Under the load deck of a rack-lifting robot lie two beams, 200 a year, each joining the deck to two lift columns and two guide shafts. From the beam's middle and the deck's underside: at ±160 mm stand the columns, each with a 36 mm rubber pad whose top is 30 mm down and a 20 mm pin that rises 28 mm above the pad and has an 8 mm cross hole 10 mm below the deck; at ±280 mm hang the guide shafts, with 18 mm ends 22.5 mm long and M8 end threads; the deck has M8 threads at ±100, ±220 and ±305 mm, and takes 6 mm dowels at ±250 mm. An off-centre rack bends the beam over a column with up to 220 N m, and the columns need a little freedom to tilt but mustn't turn or pull out.

The 30 mm between pads and deck sets the height. I take 6061-T6 aluminium bar 40 × 30 mm, 630 mm long, to keep the lifted mass low, and mill and drill it.

The weakest section is over a column. There a 21 mm socket and the cross hole leave a section modulus of about 2,300 mm³, so 220 N m gives some 95 MPa, well under half of the alloy's yield, without counting the deck's help.

The socket is 1 mm wider than the pin, so the column can tilt on its pad. An M6 cross screw passes a 6.6 mm hole in one wall and the pin's 8 mm hole, and threads into the other wall. It stops the column from turning or pulling out.

The guides must stand firm, so their ends are pressed into 17.96 mm seats, 22 mm deep, and held by countersunk M8 screws from above. Six 9 mm holes pass the deck screws from below. The dowels are pressed 12 mm deep.

The part in build123d (millimetres):

```python
"""Deck beam."""

from functools import cache
from build123d import *

SIDES = (-1, 1)
DOWN = (0, 0, -1)
RIGHT = (1, 0, 0)
STANDING = (Align.CENTER, Align.CENTER, Align.MIN)
HANGING = (Align.CENTER, Align.CENTER, Align.MAX)
CLEAR = {3: 3.4, 4: 4.5, 5: 5.5, 6: 6.6, 8: 9.0, 12: 13.0}
SUNK_HOLE = 2.3
LEAD_IN = 0.5
DOWEL_SEAT = 5.98
DOWEL_DEPTH = 12
PRESS = 0.02
DECK_Z = 340
BAR_H = 20
SCREW_Y = 160
COLUMN_SOCKET = 21
BEAM_L, BEAM_W, BEAM_H = 630, 40, 30
BEAM_Z, CROSS_Z = DECK_Z - BEAM_H, DECK_Z - BAR_H / 2
DECK_SCREW_Y, DECK_DOWEL_Y = (-305, -220, -100, 100, 220, 305), (-250, 250)
GUIDE_Y = 280
GUIDE_END_D = 18
GUIDE_SUNK = 22


def level(z):
    return Plane.XY.offset(z)


def face(origin, normal, x_dir=None):
    return Plane(origin=origin, x_dir=x_dir or ((0, 1, 0) if abs(normal[0]) > 0.9 else (1, 0, 0)), z_dir=normal)


def holes(plane, points, d, depth):
    with Locations(plane), Locations(*points):
        Cylinder(d / 2, depth, align=HANGING, mode=Mode.SUBTRACT)


def lead_ins(plane, points, d, size=LEAD_IN):
    with Locations(plane), Locations(*points):
        Cone(d / 2, d / 2 + size, size, align=HANGING, mode=Mode.SUBTRACT)


def seats(plane, points, d, depth):
    holes(plane, points, d, depth)
    lead_ins(plane, points, d)


def countersunk(plane, points, d, depth):
    holes(plane, points, CLEAR[d], depth)
    lead_ins(plane, points, CLEAR[d], (SUNK_HOLE * d - CLEAR[d]) / 2)


UNDERSIDE = face((0, 0, 0), DOWN)
BEAM_SOCKETS, BEAM_GUIDES, BEAM_SCREWS, BEAM_DOWELS = ([(0, y) for y in places] for places in ((-SCREW_Y, SCREW_Y), (-GUIDE_Y, GUIDE_Y), DECK_SCREW_Y, DECK_DOWEL_Y))
BEAM_SIDE, CROSS_SCREWS = face((BEAM_W / 2, 0, CROSS_Z - BEAM_Z), RIGHT), [(s * SCREW_Y, 0) for s in SIDES]
GUIDE_SEAT = GUIDE_END_D - 2 * PRESS


@cache
def make_deck_beam():
    """Rests on two columns, which cross screws keep from turning and pulling out, and carries two guide shafts.

    The origin is the middle of the beam's underside, 30 mm below the deck; the beam lies along Y, with Z up.
    """
    with BuildPart() as part:
        Box(BEAM_W, BEAM_L, BEAM_H, align=STANDING)
        top = level(BEAM_H)
        seats(UNDERSIDE, BEAM_SOCKETS, COLUMN_SOCKET, BEAM_H)
        seats(UNDERSIDE, BEAM_GUIDES, GUIDE_SEAT, GUIDE_SUNK)
        countersunk(top, BEAM_GUIDES, 8, BEAM_H)
        holes(top, BEAM_SCREWS, CLEAR[8], BEAM_H)
        holes(top, BEAM_DOWELS, DOWEL_SEAT, DOWEL_DEPTH)
        holes(BEAM_SIDE, CROSS_SCREWS, 6, BEAM_W)
        holes(BEAM_SIDE, CROSS_SCREWS, CLEAR[6], BEAM_W / 2)
    return part.part


result = make_deck_beam()
```
